Two batteries in a vehicle are held down by a strap across their tops. A post at each end of the row ties the strap to the floor and sets how hard it presses.

- Stack between floor and strap: 5 mm pad, 95 mm battery, and 10 mm foam that is to be squeezed by 3 mm.
- Floor and strap: both 2 mm steel, each with a 6.6 mm hole for an M6 × 12 screw, one from below and one from above.
- The post's centre is 10.3 mm from the battery's end. Batteries may be 2 mm longer than nominal.
- Load: 8.2 kg of battery in a 3 g knock, shared by two posts.
- The strap comes off at each battery change, with hand tools.
- 200 a year.

The post is a solid stop. Its length, 5 + 95 + 10 − 3 = 107 mm, fixes the foam's squeeze however hard the screws are tightened.

In a knock each post pulls only 8.2 × 9.81 × 3/2 = 121 N, so strength doesn't set the section. Handling does: hexagon bar, 13 mm across flats, can be held with a spanner while a screw is driven or freed. It leaves 3.5 mm of wall round an M6 thread. With a flat facing the battery there is 3.8 mm of space, and 1.8 mm for a battery 2 mm longer.

Each end is tapped 13 mm deep. The screws reach 10 mm in after passing the 2 mm sheet, so they clamp before they bottom. Both ends are alike, and the post can't be fitted wrong way up. Aluminium 6061 bar needs only sawing, drilling and tapping.

The model, in CadQuery:

```python
"""Battery post."""

import math

import cadquery as cq

BATTERY = (151, 98, 95)
PAD_T = 5
FOAM_T, FOAM_SQUEEZE = 10, 3  # holds the blocks down over their scatter in height
POST_AF = 13
POST_L = PAD_T + BATTERY[2] + FOAM_T - FOAM_SQUEEZE
POST_TAP = 13

post = cq.Workplane("XY").polygon(6, POST_AF / math.cos(math.pi / 6)).extrude(POST_L)
for end in ("<Z", ">Z"):
    post = post.faces(end).workplane().cboreHole(5, 6, POST_TAP, depth=POST_TAP + 3)

result = post
```
